This lever turns a gearmotor's rotation into the lift of a robot's tray, through a rod with ball ends. It swings 113 degrees and back for every parcel. Quantity: 400 a year.

From the motor shaft's axis, and from the spacer's face that the lever sits against:
- Shaft: 14 diameter, ending 15 from that face; key 5 x 5 x 14 with round ends, standing 2 proud; M5 end screw with a 20 washer.
- Rod: its M8 x 30 screw sits 48 from the axis and passes 16 of ball and spacer before it reaches the lever's far face.
- Two inductive M8 sensors look at the face on the spacer's side, 39 from the axis, one at each end of the swing.
- A guard leaves a clear radius of 64.

Peak torque is 16 N m, in both directions. There must be no play along or round the shaft.

Thickness decides this part. The end screw clamps the lever against the spacer only if the washer meets the lever before the shaft, so it must be thicker than 15. Plate of 15.88 leaves 0.88, and gives the M8 screw 14 mm of thread.

S355 steel is cut by laser, with the bore left at 12 and the rod's hole left uncut, because a laser's cut through plate this thick is too rough and tapered to fit a shaft. The bore is then drilled and reamed to 14 H7, the rod's hole is drilled 6.8 and tapped M8, the keyway is broached, and the surface blackened. The model isn't yet drawn for the laser: it still has the bore at 14 and the rod's hole cut at 8. Steel also triggers the sensors. The key bears over 9 mm of straight length and 2 mm of height: 16 N m at 7 mm radius is 2,290 N, or 127 MPa. That is acceptable in S355.

The keyway is 5 P9 wide (4.958 to 4.988), and each key is picked to press in without play. A keyway of 5.02, 0.02 more than the key, would miss the need for no play round the shaft: the rod's screw could shift by about 0.12 each time the torque reverses. The model has the keyway at the middle of P9, 4.973.

The outline tapers from 31 wide at the hub to 21 at the rod's screw, and ends 58 from the axis, 6 inside the guard. About 6 mm of metal stays round the M8 thread. At 39 from the axis the lever is still 23 wide, and the thread's hole begins at 44, so each sensor's 8 mm face sees solid steel.

The model, in FreeCAD:

```python
"""Crank."""

import FreeCAD as App
import Part
from FreeCAD import Vector

PLATE_16 = 15.88
TILT_UNIT = dict(shaft=14, key=(5, 14))
CRANK = 48
CRANK_HUB = 16


def keyway(unit):
    """Width of a DIN 6885 hub keyway, at the middle of P9 for a tight key, and its depth from the axis."""
    return unit["key"][0] - 0.027, unit["shaft"] / 2 + 0.4 * unit["key"][0] + 0.25


corners = [
    Vector(-CRANK_HUB, -CRANK_HUB - 1, 0),
    Vector(CRANK + 10, -9.5, 0),
    Vector(CRANK + 10, 9.5, 0),
    Vector(-CRANK_HUB, CRANK_HUB + 1, 0),
]
crank = Part.Face(Part.makePolygon(corners + corners[:1])).extrude(Vector(0, 0, PLATE_16))

# Round the upright edges, at the hub and then at the far end
upright = [e for e in crank.Edges if abs(e.CenterOfMass.z - PLATE_16 / 2) < 1e-3]
crank = crank.makeFillet(CRANK_HUB - 1, [e for e in upright if e.CenterOfMass.x < 0])
upright = [
    e for e in crank.Edges
    if abs(e.CenterOfMass.z - PLATE_16 / 2) < 1e-3 and abs(e.CenterOfMass.x - (CRANK + 10)) < 1e-3
]
crank = crank.makeFillet(9, upright)

width, depth = keyway(TILT_UNIT)
crank = crank.cut([
    Part.makeCylinder(TILT_UNIT["shaft"] / 2, PLATE_16 + 2, Vector(0, 0, -1)),
    Part.makeCylinder(8 / 2, PLATE_16 + 2, Vector(CRANK, 0, -1)),
    Part.makeBox(depth, width, PLATE_16 + 2, Vector(0, -width / 2, -1)),
])

result = crank.removeSplitter()
Part.show(result)
```
